From the front end of a diesel's crankshaft, at 1500 rpm, an XPZ V-belt must turn a fan at about 1870 rpm through a pulley of 90 mm pitch diameter, and a battery charger as well; together they take up to 1.1 kW. The pulley for this sits on a 28 mm shaft with an 8 × 7 × 22 mm key, which stands 3.5 mm out of it, and a left-hand M12 thread in its end, against the face of a toothed wheel that it must hold in place. From that face the shaft ends at 28 mm and the belt's middle lies at 24 mm; a cover with a 53 mm opening reaches to 4 mm, a guard sheet with a 60 mm opening to 11 mm, and another guard begins at 47 mm. The air is dusty and up to 40 °C, and 400 are needed a year.

The speed ratio gives the pitch diameter: 90 × 1870 / 1500 = 112 mm. I turn the pulley from C45 bar and cut groove and bore in one chucking, so the belt runs true. The keyway is broached and the part is blackened.

A hub of 50 mm passes through the cover's opening with 1.5 mm all round and bears on the toothed wheel. The rim starts 13 mm from that wheel, 2 mm clear of the guard sheet. It is 116 mm across and 22 mm wide, with a 38° groove 11 mm deep and 8.5 mm wide at the pitch diameter. Above 80 mm pitch diameter an XPZ belt needs this angle: in a groove of 36° it would bear on its upper edges and wear early.

The bore is 29 mm long, 1 mm more than the shaft. A washer under the shaft's end bolt therefore presses on the pulley and clamps the toothed wheel behind it. A recess of 44 mm across and 6 mm deep takes this washer.

The torque is only 1100 / 157 = 7 N·m, or 500 N at the shaft's surface, which the key carries easily.

The part in CadQuery (millimetres):

```python
"""Crank pulley. The toothed wheel's face lies at x = 412, and the shaft's end toward +x."""

import math
import cadquery as cq

NOSE_D = 28
NOSE_KEY_W = 8
VEE_X = 436
CRANK_PULLEY_R = 56
VEE_GROOVE, CRANK_RIM_W = (-9, 2), 22
NOSE_X = (412, 440)
KEYWAY_RISE = 3.8


def about(middle, size):
    return middle - size / 2, middle + size / 2


def vee(r, low, high):
    """Corners (x, radius) of an XPZ belt or groove, from low to high about the pitch radius r."""
    flank = [(4.25 + h * math.tan(math.radians(19)), r + h) for h in (low, high)]  # 38 degrees, for pitch diameters above 80
    return [(VEE_X + w, h) for w, h in flank] + [(VEE_X - w, h) for w, h in reversed(flank)]


rim, (back, front), seat = CRANK_PULLEY_R + VEE_GROOVE[1], about(VEE_X, CRANK_RIM_W), NOSE_X[1] + 1
bore = NOSE_D / 2
floor_front, rim_front, rim_back, floor_back = vee(CRANK_PULLEY_R, *VEE_GROOVE)

# Half section: x along the crank, y the radius
pulley = (
    cq.Workplane("XY")
    .moveTo(NOSE_X[0], bore + 1)
    .lineTo(NOSE_X[0], 24)
    .lineTo(NOSE_X[0] + 1, 25)
    .lineTo(back - 2, 25)
    .tangentArcPoint((back, 27), relative=False)
    .lineTo(back, rim - 1)
    .lineTo(back + 1, rim)
    .lineTo(*rim_back)
    .lineTo(*floor_back)
    .lineTo(*floor_front)
    .lineTo(*rim_front)
    .lineTo(front - 1, rim)
    .lineTo(front, rim - 1)
    .lineTo(front, 23)
    .lineTo(front - 1, 22)
    .lineTo(seat, 22)
    .lineTo(seat, bore + 0.5)
    .lineTo(seat - 0.5, bore)
    .lineTo(NOSE_X[0] + 1, bore)
    .close()
    .revolve(360, (0, 0, 0), (1, 0, 0))
)

keyway = cq.Workplane("XY", origin=(NOSE_X[0], 0, 0)).box(
    seat - NOSE_X[0], NOSE_KEY_W, bore + KEYWAY_RISE, centered=(False, True, False)
)

result = pulley.cut(keyway)
```
